In each digit of a robot hand, the first servo swings the digit sideways and the second bends it. A pair of these parts, one in front and one behind, joins the two. Datum: the first servo's axis, square to the part; z toward the palm, u across.

- First servo: a horn on each face, 19 mm apart over both, with M2 threads at u = ±6, z = 0, and one in the shaft's centre.
- Second servo: case flush with the horns; M2 threads at u = ±6, z = −13, all 3.5 mm deep. Its plug sockets begin at z = −17.5 and must stay free.
- The palm's wall lies 2.5 mm behind the rear horn, and the part swings past it.
- Servo cases are 19 mm wide.
- Peak torque of either servo: 0.7 N m.
- The servo must be changeable with a screwdriver.
- 80 a year.

With both servos flush, the joint between them can be a flat plate. At 80 a year, laser-cutting from 2 mm 6061 sheet is quick and needs no tool; the holes are then drilled and countersunk.

The thickness comes from the palm: 2 mm leaves 0.5 mm to its wall. For the same reason the four M2 screws are countersunk, so that no head stands out. A 5 mm screw gets 3 mm of the 3.5 mm thread.

One end is round, with a radius of 9.5 mm about the axis, so it swings within the servo's own width. The other ends at z = −17, half a millimetre before the sockets.

The horn's two screws are 12 mm apart. Even if one plate took the whole torque, each would see 0.7 / 0.012 = 58 N. A 2.4 mm hole in the middle lets a further screw into the shaft's centre. That screw goes in the front plate only: the hole is not countersunk, and at the rear even a wafer head, 0.8 mm high, would meet the palm's wall 0.5 mm away. Front and rear plates are the same piece.

The part in CadQuery (millimetres):

```python
"""Finger knuckle cheek. Drawn flat, with its outer face on z = 0; x is the brief's u, and y the brief's z. A knuckle's cheeks lie on its front and back, and end short of the sockets."""

import cadquery as cq

FINGER_W = 23
FINGER_CHEEK_T = 2
PHALANX = 31
SERVO_W = FINGER_W - 2 * FINGER_CHEEK_T
SERVO_PITCH = 12
SERVO_FACE_Z = 18
PLUG = (3.4, 6, 4.2)
PLUG_Z = 10.5
CLEARANCE = {2: 2.4}
HEADS = {"ISO10642": {2: (4.48, 1.24)}}


def pair(middle, across):
    return [(middle[0] + u * across / 2, middle[1]) for u in (-1, 1)]


HORN_SCREWS, FACE_SCREWS = (pair((0, z), SERVO_PITCH) for z in (0, SERVO_FACE_Z))


def cheek_screws(case_screws):
    return HORN_SCREWS + [(u, z - PHALANX) for u, z in case_screws]


half, end = SERVO_W / 2, PLUG_Z + PLUG[1] / 2 + 0.5 - PHALANX

# The outer face, looking into the cheek from below, with y kept upright
outer = cq.Workplane(cq.Plane(origin=(0, 0, 0), xDir=(-1, 0, 0), normal=(0, 0, -1)))

cheek = (
    cq.Workplane("XY")
    .moveTo(-half, 0)
    .lineTo(-half, end)
    .lineTo(half, end)
    .lineTo(half, 0)
    .threePointArc((0, half), (-half, 0))
    .close()
    .extrude(FINGER_CHEEK_T)
    .edges("|Z and <Y")
    .fillet(1)
    .copyWorkplane(outer)
    .pushPoints(cheek_screws(FACE_SCREWS))
    .cskHole(CLEARANCE[2], HEADS["ISO10642"][2][0], 90)
    .pushPoints([(0, 0)])
    .hole(CLEARANCE[2])
)

result = cheek
```
